The middle case of a 70 mm robot joint holds the motor's stator and hangs from the gear. Measured forward from its rear seam, a brake carrier (65.59 mm disc, 2 thick) seats with its front face at 10, held from behind by three M2.5 x 6 screws on a 60 mm circle at 60°, 180° and 300°. A brake 51.4 across, with wires beside it, fills 10 to 20, and windings 54.4 across start at 21. The iron stator, 57 x 10, starts at 23.3. The front face, at 37.5, takes a 57.09 x 1.2 spigot, eight M3 screws every 45° from 0° on a 64 mm circle (the four at 0°, 90°, 180° and 270° reach 5.3 mm in), and a 2 mm dowel 2.5 deep at 112.5°. A cover with a 68 mm counterbore, 1.65 deep, closes the rear. Tilting puts 0.6 kN on one M3 screw; the motor reacts 0.6 N·m and may run 60 K above room temperature. Volume: 2,000 a year.

Every fit here is round about one axis, so the housing is turned from 6061 tube and anodised with the fits masked. The stator is glued, not pressed: over 60 K aluminium outgrows iron by about 57 × 60 × 11e-6 = 0.04 mm, which would loosen a press fit. The seat is 57.1 mm, for 0.05 mm of adhesive a side, and ends on a shoulder with a 55 mm bore, which clears the windings.

Behind the shoulder a 65 mm chamber is milled for the brake and wires, leaving a 2.5 mm wall. Three 7 mm bosses stay standing in it for the carrier's screws. Their corners have a 4.5 mm radius, so a cutter of up to 9 mm can run round them.

The M3 threads are 7 mm deep, because aluminium threads are weak; the four screws that reach 5.3 mm in use 1.8 diameters of them. They have 1.5 mm of wall outside them. At the rear a 67.99 mm spigot, 1.5 long, centres the cover.

The part in OpenSCAD (millimetres):

```openscad
// Motor housing.

$fn = 96;
FN_BODY = 360;  // for the large diameters
EPS = 0.01;

LEAD = 0.3;
CASE_FIT = 0.01;
PITCH = [[2, 0.4], [2.5, 0.45], [3, 0.5]];
DOWEL_CLEAR = 2.1;
BODY_D = 70;
COVER_H = 10.5;
HOUSING_H = 37.5;
FIXED_PCD = 64;
STANDING_ANGLES = [0, 90, 180, 270];
MOUNT_ANGLES = [45, 135, 225, 315];
FILL_ANGLE = 112.5;  // the dowel in the front face
HOUSING_THREAD = 7;
STACK_DOWEL_SUNK = 2.5;
STATOR_D = 57;
LEDGE_D = 55;
LEDGE_T = 1.3;
STATOR_SEAT_D = STATOR_D + 0.1;  // the adhesive takes up the housing's growth when warm
Z_STACK = 33.8;
REAR_BORE = 66;
REAR_SPIGOT_D = 68;
REAR_SPIGOT_H = 1.5;
CHAMBER_D = 65;
BOSS_D = 7;
BOSS_BLEND = 4.5;
CARRIER_PCD = 60;
CARRIER_ANGLES = [60, 180, 300];
CARRIER_T = 2;
CARRIER_THREAD = 5;
CARRIER_D = 65.6;
Z_BRAKE = 20.5;

// Places on a pitch circle, each with its x pointing outward.
module around(pcd, angles, z = 0) {
    for (a = angles)
        rotate(a) translate([pcd / 2, 0, z]) children();
}

module from_behind() {
    rotate([180, 0, 0]) children();
}

function unit(v) = v / norm(v);

// A section of [diameter, z, chamfer] with its chamfers worked out.
function contour(section) =
    let (n = len(section), points = [for (s = section) [s[0] / 2, s[1]]])
    [for (k = [0 : n - 1])
        let (
            point = points[k],
            back = unit(points[(k + n - 1) % n] - point),
            ahead = unit(points[(k + 1) % n] - point)
        )
        each len(section[k]) < 3
            ? [point]
            : [point + back * section[k][2], point + ahead * section[k][2]]
    ];

function tap_drill(size) = size - lookup(size, PITCH);

function drill_depth(size, thread) = thread + 3 * lookup(size, PITCH);

module blind(d, depth) {
    translate([0, 0, -depth]) cylinder(d = d, h = depth + EPS);
}

module tapped(size, thread) {
    blind(size, thread);
    blind(tap_drill(size), drill_depth(size, thread));
}

CARRIER_SEAT = Z_BRAKE - COVER_H;
STATOR_SEAT = Z_STACK - COVER_H;
CHAMBER_TOP = STATOR_SEAT - LEDGE_T;
HOUSING_DOWEL_DEPTH = STACK_DOWEL_SUNK + 0.5;
HOUSING_SECTION = [
    [REAR_BORE, -REAR_SPIGOT_H, LEAD],
    [REAR_SPIGOT_D - CASE_FIT, -REAR_SPIGOT_H, LEAD],
    [REAR_SPIGOT_D - CASE_FIT, 0],
    [BODY_D, 0, 0.1],
    [BODY_D, HOUSING_H, LEAD],
    [STATOR_SEAT_D, HOUSING_H, LEAD],
    [STATOR_SEAT_D, STATOR_SEAT],
    [LEDGE_D, STATOR_SEAT],
    [LEDGE_D, CARRIER_SEAT],
    [CARRIER_D, CARRIER_SEAT],
    [CARRIER_D, CARRIER_SEAT - CARRIER_T],
    [REAR_BORE, CARRIER_SEAT - CARRIER_T - 1]
];

// The room for the brake and the leads, between the bosses that the carrier is screwed to.
module brake_chamber() {
    offset(r = BOSS_BLEND) offset(delta = -BOSS_BLEND)
        difference() {
            circle(d = CHAMBER_D, $fn = FN_BODY);
            around(CARRIER_PCD, CARRIER_ANGLES) circle(d = BOSS_D);
        }
}

module housing() {
    difference() {
        rotate_extrude($fn = FN_BODY) polygon(contour(HOUSING_SECTION));
        translate([0, 0, CARRIER_SEAT - EPS])
            linear_extrude(CHAMBER_TOP - CARRIER_SEAT + EPS) brake_chamber();
        around(FIXED_PCD, concat(STANDING_ANGLES, MOUNT_ANGLES), HOUSING_H)
            tapped(3, HOUSING_THREAD);
        around(FIXED_PCD, [FILL_ANGLE], HOUSING_H)
            blind(DOWEL_CLEAR, HOUSING_DOWEL_DEPTH);
        around(CARRIER_PCD, CARRIER_ANGLES, CARRIER_SEAT)
            from_behind() tapped(2.5, CARRIER_THREAD);
    }
}

housing();
```
